The propeller motor of an underwater vehicle needs a housing round its stator. The stator measures 129.95 mm outside and 78 mm long, is bonded in, and reacts up to 22 N m. A bulkhead in front and an end bell behind each enter the housing with a spigot 129.95 mm in diameter and 11 mm long, which carries an O-ring of 2.5 mm cord. Four M6 screws on a 145 mm circle run from the bell to the bulkhead and clamp all three together.

The inside is filled with oil, 0.5 bar above the sea. Outside, seawater circulates and must carry off the motor's heat. A tail cone surrounds the housing; its inside narrows from 235 mm at the bulkhead to 173 mm at the bell. One is needed per vehicle, 12 a year.

With oil inside at nearly the sea's pressure, this tube has heat and alignment to look after, not depth. Aluminium 6061-T6 leads the stator's heat straight to the water, and hard anodising protects it there.

One bore of 130 mm runs right through. It takes the stator and both spigots, so a single cut on the lathe lines up the motor with both ends. The length of 102 mm is the stator's 78 mm, two spigots of 11 mm and 1 mm of air at each end of the stator. Both mouths have a 1 mm chamfer, which leads the O-rings in.

The outside is 160 mm, inside the cone's 173 mm at its narrow end. That leaves a 15 mm wall, and the four 6.6 mm screw holes run down its middle with 4.2 mm of metal on each side. They are drilled halfway from each end, because a drill this thin wanders over 102 mm.

CAD program (build123d, mm):

```python
"""Motor tube."""

import math
from typing import NamedTuple
from build123d import *

MOTOR_L = 102
MOTOR_D = 160
STATOR_D = 130
MOTOR_TIE_R = 72.5
CLEAR = {3: 3.4, 4: 4.5, 5: 5.5, 6: 6.6, 8: 9, 10: 11}
UP = (Align.CENTER, Align.CENTER, Align.MIN)
FLIP = Rot(0, 180, 0)


def sin(a):
    return math.sin(math.radians(a))


def cos(a):
    return math.cos(math.radians(a))


def polar(r, angle):
    return r * cos(angle), r * sin(angle)


def on_face(r, angles, z=0):
    return [Pos(*polar(r, a), z) for a in angles]


def under(places, depth):
    return [p * Pos(0, 0, -depth) for p in places]


def turned(places):
    return [p * FLIP for p in places]


class Bore(NamedTuple):
    """A hole, from its mouth at `at` down that place's z."""
    at: Location
    d: float
    depth: float
    tap: float = 0
    thread: float = 0
    sink: float = 0
    reamed: bool = False
    flat: bool = False


def drilled(places, d, depth, **kind):
    return [Bore(p, d, depth, **kind) for p in places]


def clear(places, m, wall):
    return drilled(places, CLEAR[m], wall + 1)


def cutter(d, depth, tap, thread, sink):
    mouth = [(sink / 2 + 1, 1), (d / 2, (d - sink) / 2)] if sink else [(tap / 2, 1), (tap / 2, -thread), (d / 2, -thread)] if tap else [(d / 2, 3)]
    with BuildPart() as tool:
        revolve(Plane.XZ * outline((0, mouth[0][1]), *mouth, (d / 2, -depth), (0, -depth)), Axis.Z)
    return tool.part


def drill(holes):
    """Cuts the holes in the piece that is being built."""
    add([h.at * cutter(*h[1:6]) for h in holes], mode=Mode.SUBTRACT)


def outline(*corners):
    """A polygon; a corner's third number rounds it."""
    points = [c[:2] for c in corners]
    if sum(a[0] * b[1] - b[0] * a[1] for a, b in zip(points, points[1:] + points[:1])) < 0:
        points.reverse()
    with BuildSketch() as sketch:
        Polygon(*points, align=None)
        for x, y, *radius in corners:
            if radius:
                fillet(sketch.vertices().sort_by_distance((x, y, 0))[0], radius[0])
    return sketch.sketch


MOTOR_TIES = on_face(MOTOR_TIE_R, (0, 90, 180, 270))
MOTOR_TUBE_HOLES = clear(turned(MOTOR_TIES) + under(MOTOR_TIES, -MOTOR_L), 6, MOTOR_L / 2)

with BuildPart() as tube:
    Cylinder(MOTOR_D / 2, MOTOR_L, align=UP)
    Hole(STATOR_D / 2)
    chamfer(tube.edges().filter_by(GeomType.CIRCLE).sort_by(SortBy.RADIUS)[:2], 1)
    drill(MOTOR_TUBE_HOLES)

result = tube.part
```
